A toy robot's drive runs down through its waist on one slim shaft, which also carries a slip clutch set to 0.11 N m. Heights are from the underside of the clutch's wheel.

- Wheel: 0 to 4 mm, turns freely, bore 4.1 mm.
- Spring above it: 5.8 mm outside, 4.4 mm inside, 6 mm long when fitted. The shaft must back it against 16 N.
- Clutch dog below the wheel: −3.65 to 0, fixed to the shaft, pulled up by the spring.
- Bearings: 2.6 mm bore from 11.7 to 16; 3.1 mm from −6.6 to −3.8; 3.12 mm from −15.6 to −6.6; 3.1 mm in two half bores that close round the shaft, the front one from −32.2 to −31 and the rear one from −29.1 to −27.9.
- Mitre gear: −37 to −32.25, fixed to the shaft. It goes on last, from below.
- Dog and gear are plastic, and their bores will be made to suit the shaft.
- About 60 rpm, in a greased, dry place. 100,000 a year.

Everything but the upper bearing and the two half bores goes on from below, so the shaft steps down toward its foot: 4 mm in the wheel, 3.2 in the dog, 3 in the lower bearings and 2.4 in the mitre gear. Each part then slides freely past the seats below its own, and dog and gear stop on a shoulder, which sets their height without a gauge.

The thinnest seat decides the strength. At 0.11 N m, 2.4 mm gives 16 × 110 / (π × 2.4³) = 41 MPa, little for steel.

The spring needs a seat that can't slip. A collar of 6.4 by 1.3 mm, in one piece with the shaft, covers the spring's 5.8 mm and does without a clip. Above it a 2.5 mm tip runs in the upper bearing.

Turning would cut most of a 6.4 mm bar to chips. At 100,000 a year I have the shaft cold headed from C10C wire: the header extrudes the steps and upsets the collar. The two seats for the plastic parts are knurled, and the ends are chamfered to lead them on.

The cone that leads the dog onto its seat lies inside the dog, from −3.65 to −3.35. Just under the dog, from −3.95 to −3.65, it would be 3.1 mm thick at −3.8, just as wide as the bearing that begins there: it would rub on the rim, and the 0.15 mm of end play under the dog would be lost. Inside the dog, it sinks no lower than −3.8 when that play is used up, so only the 3 mm shaft enters the bearing. The dog keeps 3.35 mm of full seat.

The model, in CadQuery:

```python
"""Upright shaft."""

import cadquery as cq

WALL = 1.6

CRANK_Z = 105.5
SHAFT_D = 3
WEB = 11.6, 13  # the bearing ribs
THRUST_Z = 114.2
THRUST_PLAY = 0.05
WHEEL_Z = (158.3, 160.6), (155.3, 157.8), (151.8, 154.8), (146.4, 150.4)
TUB_FOOT = 141
TUB_FLOOR = TUB_FOOT + WALL
CLUTCH_SPRING = dict(wire=0.7, outer=5.8, active_coils=3.5, free_length=9, fitted_length=6)  # 16 N: it slips at 0.11 N m
MITRE_TOE = 3.9
MITRE_END = {"crank": WEB[0] - THRUST_PLAY, "upright": THRUST_Z - THRUST_PLAY - CRANK_Z}  # the hubs' thrust faces, from the apex
SHAFT_TOP, SHAFT_COLLAR, SHAFT_TIP = WHEEL_Z[3][1] + CLUTCH_SPRING["fitted_length"], (6.4, 1.3), (2.5, 3.2)
GEAR_SEAT, DOG_SEAT, MITRE_SEAT = 4, 3.2, 2.4  # the upright shaft steps down, so that each part passes the knurls below its seat and stops on a shoulder
DOG_FOOT = TUB_FLOOR + 0.15
SHAFT_EDGE = 0.3


def upright_profile():
    """Half the section of the upright shaft, from its foot up; z = 0 lies under its collar."""
    foot, collar, top = CRANK_Z + MITRE_TOE - SHAFT_TOP, SHAFT_COLLAR[1], SHAFT_COLLAR[1] + SHAFT_TIP[1]
    mitre, dog = CRANK_Z + MITRE_END["upright"] - SHAFT_TOP, (DOG_FOOT - SHAFT_TOP, WHEEL_Z[3][0] - SHAFT_TOP)
    steps = [(MITRE_SEAT - 2 * SHAFT_EDGE, foot), (MITRE_SEAT, foot + SHAFT_EDGE), (MITRE_SEAT, mitre), (SHAFT_D, mitre), (SHAFT_D, dog[0]), (DOG_SEAT, dog[0] + SHAFT_EDGE), (DOG_SEAT, dog[1]), (GEAR_SEAT, dog[1]), (GEAR_SEAT, 0)]  # the cone to the dog's seat lies inside the dog, clear of the bearing below
    steps += [(SHAFT_COLLAR[0], 0), (SHAFT_COLLAR[0], collar), (SHAFT_TIP[0], collar), (SHAFT_TIP[0], top - SHAFT_EDGE), (SHAFT_TIP[0] - 2 * SHAFT_EDGE, top)]
    return [(0, foot), *((d / 2, z) for d, z in steps), (0, top)]


result = (
    cq.Workplane("XZ")
    .polyline(upright_profile())
    .close()
    .revolve(360, (0, 0, 0), (0, 1, 0))
)
```
